This is the lower chord of a welded box beam, under which a robot carriage runs indoors. Datum: middle of the underside, X across, Y along.
- Beam length 6,000. Two 10 mm webs stand on top, centred at X ±195. A rack bar butts on the edge at X −210.
- Rail bars 70 wide lie below at X ±165. After welding they are tapped through: M8, 70 a side at pitch 80, centred; M12 at Y ±2,925 and ±2,975. The tools run out three pitches past the bars.
- Absorbers: M12 at X ±38, Y ±2,635 and ±2,705, entering 19. They push 15 kN along Y, 33 below.
- Sensors: M5 at X 53, 14 either side of Y ±2,105 and ±2,505, entering 6.
- Lead clips: twelve M5 at X −103, pitch 485 from Y −2,407.5, entering 8.
- One rail pulls down with up to 3.4 kN.
- 20 a year.

A 6 m chord with parallel edges is stock wide flat, so it is only sawn to length, drilled and tapped. S235 welds readily to the webs and bars.

The rack bar sets one edge at 210. I make the other the same, which leaves 10 mm outside each web for a fillet weld.

Thickness is 20. The absorbers' M12 screws enter 19 and get thread right through. Their push, 33 below the face, puts 15 × 33 / 70 = 7 kN on a pair of screws, which is little for M12. The rails hang 30 inside the webs, so the plate also bends across, and 20 keeps that small.

The M5 holes stay blind, 8 deep for the sensors and 10 for the clips. At each rail and stop screw the model has a hole of the thread's full diameter, 3.75 deep for M8 and 5.25 for M12. This is where the rail bar's drill and tap run out into the plate, so it is cut through the bar after welding. Leave these holes out of the loose plate: the long welds shorten the beam by a millimetre or more, and holes without play would then miss those in the bar toward its ends.

The model, in FreeCAD:

```python
"""Bottom flange."""

import math
import FreeCAD as App
import Part
from FreeCAD import Vector

PITCH = {5: 0.8, 8: 1.25, 12: 1.75}
POINT = 118


def four(w, h, x=0, y=0):
    return [(x + i * w / 2, y + j * h / 2) for i, j in ((1, -1), (1, 1), (-1, 1), (-1, -1))]


def row(pitch, count, x=0, y=0):
    return [(x, y + (k - (count - 1) / 2) * pitch) for k in range(count)]


def drilled(d, depth):
    """A blind hole with its drill point, up from the bottom face."""
    tip = d / 2 / math.tan(math.radians(POINT / 2))
    return Part.makeCylinder(d / 2, depth).fuse(Part.makeCone(d / 2, 0, tip, Vector(0, 0, depth)))


def tapped(m, grip, length):
    """A blind threaded hole for a screw of this length, up from the bottom face."""
    depth = math.ceil(length - grip + 1.5 * PITCH[m])
    pilot = round(m - PITCH[m] + 0.01, 1)
    hole = drilled(pilot, depth + 2 * PITCH[m])
    return hole.fuse(Part.makeCylinder(m / 2, depth)).removeSplitter()


BEAM_L = 6000
BEAM_W = 420
BOTTOM_T = 20
RAIL_X = 165
RAIL_SPOTS = [p for s in (-1, 1) for p in row(80, 70, s * RAIL_X)]
STOP_Y = 2835
BUFFER_L = 35
STOP_SPOTS = [(i * RAIL_X, j * (STOP_Y + u)) for j in (-1, 1) for i in (-1, 1) for u in (90, 140)]
CARRIAGE_L = 650
HALF_STROKE = STOP_Y - BUFFER_L - CARRIAGE_L / 2
ABSORBER_LEAD = 50
ABSORBER_FOOT = 175
STRIKER_L = 140
ABSORBER_Y = HALF_STROKE - ABSORBER_LEAD + STRIKER_L / 2
ABSORBER_SPOTS = [p for j in (-1, 1) for p in four(76, 70, 0, j * (ABSORBER_Y + ABSORBER_FOOT))]
CAM_X = 85
CAM_L = 160
SWITCH_H = 20
TRIP_Y = HALF_STROKE - ABSORBER_LEAD + CAM_L / 2
BRAKING_L = 400
SWITCH_SPOTS = [p for y in (-TRIP_Y, BRAKING_L - TRIP_Y, TRIP_Y - BRAKING_L, TRIP_Y) for p in row(28, 2, CAM_X - 32, y)]
CLIP_X = -85
CLIP_SPOTS = row(485, 12, CLIP_X - 18, 260)
BOTTOM_CUTS = [
    (tapped(5, SWITCH_H - 6, 20), SWITCH_SPOTS),
    (tapped(5, 8, 16), CLIP_SPOTS),
    (Part.makeCylinder(12 / 2, BOTTOM_T + 2 * PITCH[12] + 0.2), ABSORBER_SPOTS),
    # then the room for the pads' drills and taps to run out
    (drilled(8, 3 * PITCH[8]), RAIL_SPOTS),
    (drilled(12, 3 * PITCH[12]), STOP_SPOTS),
]

width = BEAM_W
length = BEAM_L
height = BOTTOM_T

part = Part.makeBox(width, length, height, Vector(-width / 2, -length / 2, 0))
cuts = [shape.translated(Vector(x, y, 0)) for shape, spots in BOTTOM_CUTS for x, y in spots]

result = part.cut(cuts)
Part.show(result)
```
